- Tilting part of a robot's wrist: it carries the tool's reducer and swings ±130° about the bend axis.
- Datum: the wrist centre, x toward the tool, y along the bend axis.
- Bend reducer: its flange, 221 mm wide, meets a face at y = 92. Pilot 186, reaching in to y = 68; twelve M10 on a 204 circle.
- Twist reducer, along x: flange 183 wide at x = 175, pilot 154, twelve M8 on a 169 circle. Its input gear, which the reducer locates lengthwise, carries a bearing of 47 × 14 mm at x = 133 to 147.
- A cross shaft at x = 100 runs toward -y in two such bearings, y = -48 to -76. A gear case meets the housing there at y = -64. A spigot of 58 mm round the shaft centres it, and four M8 hold it, at x = 88, z = ±42 and x = 124, z = ±31.
- The fixed wrist body fills 52 mm radius round the bend axis beside the shaft, and widens to 88 mm between y = 0 and y = 40. Its neck, 46 mm in radius, leads away from the tool.
- Peak moment about the bend axis: 2.9 kN m.
- Greased gears inside: the twist reducer's planets sweep a circle of 118 mm, as far in as x = 149, and two mitre gears, 43 mm across, join its input gear to the cross shaft.
- 1,000 a year.

Two reducers at right angles, a shaft between them and a fixed body in the middle call for a bent, hollow shape. A cored sand casting gives it in one piece. Ductile iron holds the threads and bearing seats, and is stiff for the gears.

A ring, 240 mm across, takes the bend reducer. A bridge 108 mm high joins it to a round nose of 184 mm for the twist reducer. On the other side, a boss carries the cross shaft and a pad takes the gear case.

The pilot for the twist reducer and the bore for its gear's bearing are cut in one set-up, so they are true to each other. As the reducer already locates that gear, the bearing slides in its bore and has 0.5 mm of end room.

Behind the nose the casting tapers to a cone, and the pad's inner corner is cut back 11 mm, so that both pass the neck at full bend. Three tapped ports let grease in and out.

The twist reducer's twelve M8 holes are 18 mm deep, with 15 mm of thread. At y = -82 the nose is milled away for the gear case and is 22 mm thick. With 17 mm of thread the drill's point would go 22.8 mm deep and break through in two holes, and grease that creeps past the flange could leak out there. The shorter holes leave 2 mm of iron beyond the point, and the screws reach in 14 mm. The 3 mm below the thread call for a bottoming tap.

The part in build123d (millimetres):

```python
"""Tilting housing. The origin is the wrist centre, but the tool lies toward -x here, so the brief's x = 175 is -175."""

import math
from functools import cache
from typing import NamedTuple
from build123d import *

PITCH = {3: 0.5, 4: 0.7, 5: 0.8, 6: 1, 8: 1.25, 10: 1.5, 12: 1.75, 16: 2, 20: 2.5}
PIPE = {"1/8": (9.728, 0.907, 8.8), "1/4": (13.157, 1.337, 11.8), "3/8": (16.662, 1.337, 15.25)}  # major, pitch, drill
BEARINGS = {"6202": (15, 35, 11), "6204": (20, 47, 14), "6806": (30, 42, 7), "6813": (65, 85, 10), "6822": (110, 140, 16), "6902": (15, 28, 7),
            "6907": (35, 55, 10), "NNF 5007": (35, 62, 36)}
LEAD_IN = 0.5
BEARING_FIT = 0.01
END_ROOM = 0.5  # behind a bearing that floats
DRAFT = 1.5
STOCK = 3
POINT = 0.3  # length of a 118 degree drill point, in diameters
PLUG_LENGTH = 8
HOME_HOLE = (6, 8)


class Holes(NamedTuple):
    """Like holes; each spot is a plane on the face, its z pointing out of the metal."""
    spots: list
    d: float
    depth: float
    thread: float = 0
    pitch: float = 0
    thread_depth: float = 0
    counterbore: tuple = ()
    reamed: bool = False


class Seat(NamedTuple):
    """A round face with its stepped bores (d, depth), or with a spigot left standing on it."""
    plane: Plane
    face: float
    steps: tuple = ()
    spigot: float = 0
    clear: float = 12


class Flat(NamedTuple):
    """A pad that is milled flat."""
    plane: Plane
    length: float
    width: float
    clear: float = 12


class Groove(NamedTuple):
    """A slot that an end mill cuts along the plane's x, between two centres."""
    plane: Plane
    start: float
    end: float
    depth: float
    width: float = 10


class Reducer(NamedTuple):
    """Two-stage cycloidal unit. Heights count from the carrier's mounting face."""
    outer: float
    pilot: float
    waist: float
    hub: float
    bore: float
    plate: float
    disc: float
    hold: float
    face: float
    flange: tuple
    bolts: tuple  # count, circle, size
    pins: int
    pin: float
    throw: float
    module: float
    sun: int
    planet: int
    eccentric: float
    post: tuple  # radius, length, width

    @property
    def top(self):
        return self.plate + 2 * self.disc + 1 + self.hold

    @property
    def crank_radius(self):
        return self.module * (self.sun + self.planet) / 2

    @property
    def pin_radius(self):
        return self.hub / 2 - self.pin * 0.8

    @property
    def ratio(self):
        return self.pins * self.planet / self.sun


class Circlip(NamedTuple):
    """DIN 471 on a shaft, DIN 472 in a bore; edge is the diameter of its free edge, and lug the height of its two eyes above the groove's floor."""
    din: int
    d: float
    groove: float
    thickness: float
    edge: float
    lug: float

    @property
    def width(self):
        return self.thickness + 0.1


CROSS_CLIP = Circlip(472, 47, 49.5, 1.75, 41, 6.4)


def top(z, x=0, y=0):
    return Plane((x, y, z), (1, 0, 0), (0, 0, 1))


def under(z, x=0, y=0):
    return Plane((x, y, z), (1, 0, 0), (0, 0, -1))


def near(y, x=0, z=0):
    return Plane((x, y, z), (1, 0, 0), (0, -1, 0))


def far(y, x=0, z=0):
    return Plane((x, y, z), (-1, 0, 0), (0, 1, 0))


def rear(x, y=0, z=0):
    return Plane((x, y, z), (0, 1, 0), (1, 0, 0))


def front(x, y=0, z=0):
    return Plane((x, y, z), (0, -1, 0), (-1, 0, 0))


def polar(radius, angle, centre=(0, 0)):
    return centre[0] + radius * math.cos(math.radians(angle)), centre[1] + radius * math.sin(math.radians(angle))


def spots(plane, points):
    return [Plane(plane.from_local_coords((u, v, 0)), plane.x_dir, plane.z_dir) for u, v in points]


def circle_of(plane, count, d):
    return spots(plane, [polar(d / 2, (k + 0.5) * 360 / count) for k in range(count)])


def tapped(where, size, depth):
    return Holes(where, round(size - PITCH[size], 1), depth + 3 * PITCH[size], size, PITCH[size], depth)


def grease_port(where, size, depth, thread=PLUG_LENGTH + 5, sunk=4):
    major, pitch, d = PIPE[size]
    return Holes([spot.offset(sunk) for spot in where], d, depth + sunk, major, pitch, thread + sunk)


def home_holes(*where):
    """Each joint has one on either side; a gauge with two pins drops into the pair when the axis stands at zero."""
    return Holes(list(where), *HOME_HOLE, reamed=True)


def bearing_seat(name, depth=0):
    """An M7 bore (d, depth) for a bearing's outer ring."""
    _, d, width = BEARINGS[name]
    return d - BEARING_FIT, depth or width


def sliding_seat(name, depth=0):
    """An H7 bore (d, depth) for an outer ring that slides in and floats."""
    _, d, width = BEARINGS[name]
    return d + BEARING_FIT, (depth or width) + END_ROOM


BEND = Reducer(221, 186, 178, 164, 34, 28, 11, 16, 9, (30, 46), (12, 204, 10), 40, 6, 1.2, 1.25, 15, 51, 32, (56, 20, 18))
TWIST = Reducer(183, 154, 154, 136, 26, 22, 9, 12, 8, (20, 36), (12, 169, 8), 40, 4, 1, 1, 22, 47, 28, (40, 10, 20))
BEND_FACE_Y, CHEEK_Y, TRUNNION_END, CROSS_BEARING_Y = 62, -64, -84, -48
CROSS_SHAFT_X = -100
CROSS_DEPTH = CROSS_BEARING_Y - TRUNNION_END
CROSS_SPIGOT, MITRE_WAY, MITRE_CORE, PLANET_ROOM = 58, 44, 40, 120
CIRCLIP_Y = CROSS_BEARING_Y - 2 * BEARINGS["6204"][2]
TWIST_FACE_X = -211
NOSE_X, NOSE_RADIUS = TWIST_FACE_X + TWIST.flange[1], 92
RING_RADIUS, RING_INNER_Y, RING_Y = 120, 68, BEND_FACE_Y + BEND.flange[0]
CASE_SCREWS = [(x, side * z) for x, z in ((-88, 42), (-124, 31)) for side in (1, -1)]
PAD_RELIEF = 11  # the corner of the gear case's pad is cut back for the wrist body's neck at full bend
NOSE_CONE, CROSS_BOSS_TIP = [(NOSE_RADIUS, -143, 6), (48, -106, 8)], [(26, -2, 8), (29, 22)]
NOSE_PORTS, MITRE_PORT = [top(NOSE_RADIUS - 2, -154), under(2 - NOSE_RADIUS, -154)], far(89, -127)  # grease for the twist reducer and its mitre gears
HOUSING_FRONT = [Seat(front(NOSE_X), 230, ((TWIST.pilot, 18), (PLANET_ROOM, 28), sliding_seat("6204", 42), (MITRE_WAY, 65)))]
HOUSING_FAR = [Seat(far(RING_Y), 246, ((BEND.pilot, RING_Y - RING_INNER_Y),))]
HOUSING_NEAR = [Seat(near(TRUNNION_END, CROSS_SHAFT_X), 72, (bearing_seat("6204", CROSS_DEPTH), (MITRE_WAY, 76))), Seat(near(CHEEK_Y, CROSS_SHAFT_X), 106, spigot=CROSS_SPIGOT, clear=30),
                Flat(near(CHEEK_Y, -142), 22, 160, 30), *(Flat(near(CHEEK_Y, -103, side * 56), 76, 48, 30) for side in (1, -1))]
HOUSING_HOLES = {"twist": tapped(circle_of(front(NOSE_X), *TWIST.bolts[:2]), 8, 15)._replace(depth=18),  # the nose is 22 thick beside the gear case; bottoming tap
                 "bend": tapped(circle_of(far(RING_Y), *BEND.bolts[:2]), 10, 26),
                 "case": tapped(spots(near(CHEEK_Y), CASE_SCREWS), 8, 14),
                 "nose ports": grease_port(NOSE_PORTS, "1/8", 32),
                 "mitre port": grease_port([MITRE_PORT], "1/8", 70),
                 "home": home_holes(top(RING_RADIUS, 0, RING_Y - 8), top(NOSE_RADIUS, NOSE_X + 8))}


def outline(points):
    """A face through corners (u, v) or (u, v, radius)."""
    if sum(a[0] * b[1] - b[0] * a[1] for a, b in zip(points, [*points[1:], points[0]])) < 0:
        points = points[::-1]
    with BuildSketch() as sketch:
        Polygon(*[p[:2] for p in points], align=None)
        for u, v, radius in (p for p in points if len(p) == 3):
            fillet(sketch.vertices().sort_by_distance((u, v, 0))[0], radius)
    return sketch.face()


def spun(points, plane=Plane.XY):
    """A solid of revolution about the plane's z, through corners (r, z) or (r, z, radius)."""
    with BuildPart() as part:
        revolve(Plane.XZ * outline(points), Axis.Z)
    return plane * part.solid()


def drafted(face, height, edge=0, plane=Plane.XY, draft=DRAFT):
    """A drafted prism that stands on the plane, with its top edge rounded."""
    with BuildPart() as part:
        extrude(face, height, taper=draft)
        if edge:
            fillet(part.edges().group_by(Axis.Z)[-1], edge)
    return plane * part.solid()


def oblong(u0, u1, v0, v1, radius):
    return outline([(u0, v0, radius), (u1, v0, radius), (u1, v1, radius), (u0, v1, radius)])


def ridge(plane, stock, half=125):
    """What lies beyond a cast face that is drafted both ways from the plane's x."""
    section = outline([(0, stock), (half, stock - 0.02 * half), (half, stock + 20), (-half, stock + 20), (-half, stock - 0.02 * half)])
    return plane * Solid.extrude(rear(-half) * section, (2 * half, 0, 0))


def seat_profile(seat):
    """Corners (r, z) of what a seat's cutters take away."""
    if seat.spigot:
        return [(seat.spigot / 2, seat.clear), (seat.face / 2, seat.clear), (seat.face / 2, 0), (seat.spigot / 2, 0)]
    rim = seat.face / 2 or seat.steps[0][0] / 2 + 2 * LEAD_IN
    points, floor = [(0, seat.clear), (rim, seat.clear), (rim, 0)], 0
    for d, depth in seat.steps:
        points += [(d / 2 + LEAD_IN, floor), (d / 2, floor - LEAD_IN)] if floor > -8 else [(d / 2, floor)]
        floor = -depth
        points.append((d / 2, floor))
    return [*points, (0, floor)]


def hole_profile(holes):
    """Corners (r, z) of a hole with its counterbore, thread and drill point."""
    steps = [step for step in (holes.counterbore, holes.thread and (holes.thread, holes.thread_depth), (holes.d, holes.depth)) if step]
    points, floor = [(0, 1)], 1
    for d, depth in steps:
        points += [(d / 2, floor), (d / 2, -depth)]
        floor = -depth
    return [*points, (0, floor - POINT * holes.d)]


def machine(*features):
    """Cuts flats, grooves, seats and holes out of the part that is being built."""
    for feature in features:
        if isinstance(feature, Flat):
            pad = oblong(-feature.length / 2, feature.length / 2, -feature.width / 2, feature.width / 2, 5)
            extrude(feature.plane * pad, feature.clear, mode=Mode.SUBTRACT)
        elif isinstance(feature, Groove):
            with BuildSketch(feature.plane.offset(-feature.depth)) as slot:
                with Locations(((feature.start + feature.end) / 2, 0)):
                    SlotCenterToCenter(feature.end - feature.start, feature.width)
            extrude(slot.sketch, feature.depth + 1, mode=Mode.SUBTRACT)
        elif isinstance(feature, Seat):
            add(spun(seat_profile(feature), feature.plane), mode=Mode.SUBTRACT)
        else:
            cutter = spun(hole_profile(feature))
            add([spot * cutter for spot in feature.spots], mode=Mode.SUBTRACT)


def ring(d_in, d_out, z0, z1, plane=Plane.XY):
    return spun([(d_in / 2, z0), (d_out / 2, z0), (d_out / 2, z1), (d_in / 2, z1)], plane)


def circlip_groove(clip, plane):
    """The plane is the face that the circlip holds."""
    return ring(*sorted((clip.groove, clip.edge)), 0, clip.width, plane)


@cache
def tilting_housing_body():
    with BuildPart() as part:
        add(spun([(0, NOSE_X - 6), (NOSE_RADIUS, NOSE_X - 6), *NOSE_CONE, (0, -88)], rear(0)))
        add(spun([(0, RING_INNER_Y), (85, RING_INNER_Y), (RING_RADIUS, RING_INNER_Y + 5, 5), (RING_RADIUS, RING_Y + 6), (0, RING_Y + 6)], far(0)))
        add([ridge(front(NOSE_X), 4), ridge(far(RING_Y), 4.5)], mode=Mode.SUBTRACT)
        add(spun([(0, -4), *CROSS_BOSS_TIP, (29, 30), (32, 50), (32, 2 - TRUNNION_END), (0, 3 - TRUNNION_END)], near(0, CROSS_SHAFT_X)))
        # Bridge from the nose to the ring, and the pad for the gear case.
        bridge = [(-168, 20), (-108, 20), (-108, 69), (-100, 71), (-100, 91), (-168, 91)]
        pad = [(-150, -38), (-75 - PAD_RELIEF, -38), (-75, -38 - PAD_RELIEF), (-75, -67), (-150, -67)]
        for plan, half in ((bridge, 54), (pad, 53)):
            side = drafted(outline(plan), half)
            add([side, mirror(side, Plane.XY, mode=Mode.PRIVATE)])
    return part.part


@cache
def tilting_housing_rooms():
    reach, core = CROSS_SHAFT_X - NOSE_X, MITRE_CORE / 2
    with BuildPart() as part:
        add(spun([(0, 6 - reach), (core, 6 - reach), (core, -25), (56, -25, 3), (57, -15), (73, -15, 3), (74, 20), (0, 20)], front(NOSE_X)))
        add(spun([(0, 5), (core - 0.5, 5, 2), (core - 0.5, 103), (0, 103)], near(0, CROSS_SHAFT_X)))
    return [part.part, ring(0, BEND.pilot - 2 * STOCK, RING_INNER_Y - 6, RING_Y + 16, far(0))]


with BuildPart() as part:
    add(tilting_housing_body())
    add(tilting_housing_rooms(), mode=Mode.SUBTRACT)
    machine(*HOUSING_FRONT, *HOUSING_FAR, *HOUSING_NEAR, *HOUSING_HOLES.values())
    add(circlip_groove(CROSS_CLIP, near(CIRCLIP_Y, CROSS_SHAFT_X)), mode=Mode.SUBTRACT)

result = part.part
```
